This is the flange end of a small servo motor. Datum: the flange face and shaft axis; minus runs into the motor, angles are seen from the shaft end.
- Machine: 40 mm square face; M4 screws on a 46 circle at 135° and 315°, driven from behind with 7.6 mm washers.
- Front bearing, 19 × 6, standing 2 mm proud. It brings 109 N sideways and 54 N inward. Its inner ring, 11.5 across, must turn free.
- Seal housing: three M2 screws on a 22.5 circle at 90°, 210° and 330°, reaching to −4.2, from a side wet with oil. It clamps the bearing's outer ring and stands 0.3 off the flange face.
- Frame: starts at −9.5, bore 35.8; 39 mm square, corners R5 at 45° and 225°, R20.7 at the others. Two M3 screws come through it on a 44 circle at the R5 corners, up to −1.
- Potted winding, 33.6 across, up to −7.9; from −11 back it is 35.5 across.

We need 20,000 a year, painted outside.

Bearing seat, frame spigot and flange face must be true to one another, while the rest only has to clear its neighbours. At 20,000 a year that suits a die casting in A380 with 0.5 mm left on the faces to be turned.

The seat is 19 mm across and 4 mm deep, ending on a lip with a 16.5 mm bore. The lip takes the inward 54 N and the clamp of the M2 screws on the outer ring, and leaves the inner ring free. A spigot of 35.77 mm, 1.2 mm long, enters the frame with 0.03 mm play. Its wall is about 0.8 mm at the end, because the winding fills the inside.

Hollows of 4.3 mm radius let the M4 washers sit on the flange. The M3 holes are tapped right through. The M2 holes are blind, 5.5 mm deep, so oil can't follow the threads into the motor. It could still pass the screw heads into the 0.3 mm gap under the seal housing, and from there round the bearing, so the heads must be bedded in sealant. Three curved pockets behind the flange keep the metal round the seat from becoming one thick lump; 2.5 mm remains in front of them.

CAD program (build123d, mm):

```python
"""Front bracket."""

import math
from build123d import *

FLANGE, FLANGE_T, FLANGE_R = 40, 5, 3
MOUNT_PCD, MOUNT_D = 46, 4.5  # standard face of 40 mm servos: two M4 on a 46 circle
RELIEF_R = 4.3  # hollow for the head and washer of each mounting screw
BODY, CORNER_R, ROUND_R = 39, 5, 20.7  # two corners are square and carry the tie screws; two are round, and keep 4 from the mounting screws' axes
NECK_L = 4.5
TIE_PCD = 44
TIE_M = 3
FRONT_BORE = 35.8
FRONT_SPIGOT_L = 1.2
SPIGOT_PLAY, LEAD_IN = 0.03, 0.3
STOCK, DRAFT_OUT, DRAFT_IN = 0.5, 2, 5  # die castings
RIM_R, LIP_D, FRONT_FLOOR = 16.7, 16.5, 6.5  # inside of the front bracket
POCKET_R, POCKET_W, POCKET_ARC, POCKET_DEPTH = 13.8, 4, 68, 4
PAD_W = 18
PAD_TOP = 21.5
BOSS_PCD = 22.5
FRONT_BEARING = (8, 19, 6)
BEARING_PROUD = 2
PITCH = {2: 0.4, 2.5: 0.45, 3: 0.5}
BOSS_TAP = (4.8, 5.5)
X_FRAME = -FLANGE_T - NECK_L
X_FRONT_BEARING = BEARING_PROUD - FRONT_BEARING[2]
TIE_ANGLES, MOUNT_ANGLES, BOSS_ANGLES = (45, 225), (135, 315), (90, 210, 330)
TOP = (Align.CENTER, Align.CENTER, Align.MAX)


def polar(r, angle):
    return (r * math.cos(math.radians(angle)), r * math.sin(math.radians(angle)))


def ring_of(r, angles):
    return [polar(r, a) for a in angles]


def lean(depth, angle):
    return depth * math.tan(math.radians(angle))


def section(points):
    """Half section of a round piece: (radius, z) corners."""
    with BuildSketch(Plane.XZ) as half:
        Polygon(*points, align=None)
    return half.sketch


def body_outline(grow=0.0, pad=False):
    """The section of the motor's casing; the pad belongs to its rear end and isn't used here."""
    r = BODY / 2 + grow
    with BuildSketch() as outline:
        Rectangle(2 * r, 2 * r)
        fillet([v for v in outline.vertices() if v.X * v.Y < 0], ROUND_R + grow)
        fillet([v for v in outline.vertices() if v.X * v.Y > r * r - 1], CORNER_R + grow)
        if pad:
            Rectangle(PAD_W + 2 * grow, PAD_TOP + STOCK + grow, align=(Align.CENTER, Align.MIN))
    return outline.sketch


def blind_thread(d, tapped, drilled):
    """A blind tapped hole, down from z = 0."""
    core = (d - PITCH[d]) / 2
    with BuildPart() as hole:
        revolve(section([(0, 0), (d / 2, 0), (d / 2, -tapped), (core, -tapped), (core, -drilled), (0, -drilled - lean(core, 20))]), Axis.Z)
    return hole.part


def front_casting():
    """The front bracket as it leaves the die; the flange face is z = 0."""
    end = X_FRAME - FRONT_SPIGOT_L - STOCK
    with BuildPart() as casting:
        with BuildSketch(Plane.XY.offset(STOCK)):
            RectangleRounded(FLANGE, FLANGE, FLANGE_R)
        extrude(amount=-FLANGE_T - STOCK, taper=DRAFT_OUT)
        extrude(Plane.XY.offset(-FLANGE_T) * body_outline(lean(NECK_L, DRAFT_OUT)), amount=-NECK_L - STOCK, taper=DRAFT_OUT)
        with Locations((0, 0, X_FRAME - STOCK)):
            Cone(FRONT_BORE / 2 + STOCK - lean(FRONT_SPIGOT_L, DRAFT_IN), FRONT_BORE / 2 + STOCK, FRONT_SPIGOT_L, align=TOP)
        with Locations([(*p, -FLANGE_T) for p in ring_of(MOUNT_PCD / 2, MOUNT_ANGLES)]):
            Cone(RELIEF_R + lean(NECK_L + STOCK, DRAFT_OUT), RELIEF_R, NECK_L + STOCK, align=TOP, mode=Mode.SUBTRACT)
        with Locations((0, 0, -FRONT_FLOOR)):
            Cone(RIM_R + lean(-FRONT_FLOOR - end, DRAFT_IN), RIM_R, -FRONT_FLOOR - end, align=TOP, mode=Mode.SUBTRACT)
        with BuildSketch(Plane.XY.offset(-FRONT_FLOOR)):
            for a in BOSS_ANGLES:
                SlotArc(Edge.make_circle(POCKET_R, start_angle=a + 60 - POCKET_ARC / 2, end_angle=a + 60 + POCKET_ARC / 2), POCKET_W)
        extrude(amount=POCKET_DEPTH, dir=(0, 0, 1), taper=DRAFT_IN, mode=Mode.SUBTRACT)
        fillet(casting.edges().filter_by_position(Axis.Z, POCKET_DEPTH - FRONT_FLOOR - 0.1, POCKET_DEPTH - FRONT_FLOOR + 0.1), 0.8)
        seat, lip = FRONT_BEARING[1] / 2 - STOCK, LIP_D / 2 - STOCK
        revolve(section([(0, STOCK), (seat, STOCK), (seat - 0.3, X_FRONT_BEARING + STOCK), (lip, X_FRONT_BEARING + STOCK), (lip - 0.2, -FRONT_FLOOR), (0, -FRONT_FLOOR)]), Axis.Z, mode=Mode.SUBTRACT)
    return casting.part


spigot, seat, end = (FRONT_BORE - SPIGOT_PLAY) / 2, FRONT_BEARING[1] / 2, X_FRAME - FRONT_SPIGOT_L
with BuildPart() as bracket:
    add(front_casting())
    revolve(section([(0, 1), (FLANGE, 1), (FLANGE, 0), (seat + LEAD_IN, 0), (seat, -LEAD_IN), (seat, X_FRONT_BEARING), (LIP_D / 2, X_FRONT_BEARING),
                     (LIP_D / 2, end), (spigot - LEAD_IN, end), (spigot, end + LEAD_IN), (spigot, X_FRAME), (FLANGE, X_FRAME), (FLANGE, end - 1), (0, end - 1)]), Axis.Z, mode=Mode.SUBTRACT)
    with Locations(ring_of(MOUNT_PCD / 2, MOUNT_ANGLES)):
        Hole(MOUNT_D / 2)
    with Locations(ring_of(TIE_PCD / 2, TIE_ANGLES)):
        Hole(TIE_M / 2)
    with Locations(ring_of(BOSS_PCD / 2, BOSS_ANGLES)):
        add(blind_thread(2, *BOSS_TAP), mode=Mode.SUBTRACT)

result = bracket.part
```
